Each side of a skid-steered rover has a level beam with a leg at either end, and a driven wheel at each leg's foot. Design the leg.

Measured from the wheel's axis along the leg's line:
- The line leans 27° from vertical and meets the centre line of the beam, 30 × 30, at 230.1 mm.
- A drive housing of 54 mm radius sits round the axis.
- Two foot plates, their inner faces 30 mm apart, take M6 bolts at 72 and 104 mm and end at 118.
- Two knee plates, also 30 mm apart, take M6 bolts at 28 and 66 mm from the meeting point, and reach 80 mm down the leg.

At a kerb the tyre pushes up with as much as 560 N, 78 mm outboard of the leg's middle. It works in mud and rain. Four are needed a year.

The plates stand 30 mm apart, so a 30 × 30 aluminium profile fits between them as bought. The tyre's push is offset by 78 mm and twists the leaning leg: 560 × 0.078 × sin 27° = 20 N m. An open slot on every side would be soft in twist, so I take the section with two closed sides. Those sides lie under the plates, where the bolts clamp them.

The leg starts 55 mm from the axis, 1 mm clear of the housing, and measures 175 mm on its centre line. Its top is sawn at 31.5° from square. That is half the turn between leg and beam, so the two ends meet face to face.

Four 6.6 mm holes go straight through, at 17, 49, 109 and 147 mm from the lower end. Only 32 mm of leg stays bare between the plates. At four a year, saw and drill are all it needs.

The part in CadQuery (millimetres):

```python
"""Leg. x runs up its line from the lower end, which lies 55 mm from the wheel's axis; z runs along the bolts."""

from math import cos, radians, tan
import cadquery as cq

TYRE_D = 250
AXLE_Z = TYRE_D / 2
SLOT = 8.2
LIP = 2.2
CORE = 6.8
BEAM = 30
BEAM_Z = 330
LEAN = 27
MITRE = (90 - LEAN) / 2
LEG_GAP = 55  # from the axle to the leg's lower end
LEG_L = (BEAM_Z - AXLE_Z) / cos(radians(LEAN)) - LEG_GAP
KNEE_HOLES = (28, 66)
FOOT_HOLES = (72, 104)
CLEAR = {3: 3.4, 4: 4.5, 5: 5.5, 6: 6.6, 8: 9}


def profile(size, length):
    """Bar of the slotted profile, from YZ along x. The 30 mm size has chambers in place of two slots, since a skid turn twists it."""
    half, cavity, depth, void, skin = size / 2, *{40: (22, 12.6, 5.4, 0), 30: (16.5, 9, 3, 1.6)}[size]
    floor, web = half - depth, 1.4
    side = [(half + 1, SLOT / 2), (half - LIP, SLOT / 2), (half - LIP, cavity / 2), (cavity / 2 + web, cavity / 2), (floor, floor - web)]
    other = [(half - skin, cavity / 2), *side[3:]] if skin else side
    bar = cq.Workplane("YZ").rect(size, size).extrude(length).edges("|X").fillet(2)
    for turn, room in ((0, side), (90, other), (180, side), (270, other)):
        outline = [*room, *[(u, -v) for u, v in reversed(room)]]
        slot = cq.Workplane("YZ").polyline(outline).close().extrude(length)
        bar = bar.cut(slot.rotate((0, 0, 0), (1, 0, 0), turn))
    voids = (
        cq.Workplane("YZ")
        .rarray(size - void - 3.6, size - void - 3.6, 2, 2)
        .rect(void, void)
        .extrude(length)
        .edges("|X")
        .fillet(0.8)
    )
    core = cq.Workplane("YZ").circle(CORE / 2).extrude(length)
    return bar.cut(voids).cut(core)


LEG_HOLES = sorted([*[u - LEG_GAP for u in FOOT_HOLES], *[LEG_L - u for u in KNEE_HOLES]])

run = BEAM * tan(radians(MITRE))
mitre = (
    cq.Workplane("XY")
    .polyline([(LEG_L - run, -BEAM), (LEG_L + 2 * BEAM, -BEAM), (LEG_L + 2 * BEAM, BEAM), (LEG_L + run, BEAM)])
    .close()
    .extrude(BEAM, both=True)
)
holes = (
    cq.Workplane("XY")
    .pushPoints([(u, 0) for u in LEG_HOLES])
    .circle(CLEAR[6] / 2)
    .extrude(BEAM, both=True)
)

result = profile(BEAM, LEG_L + BEAM).cut(mitre).cut(holes)
```
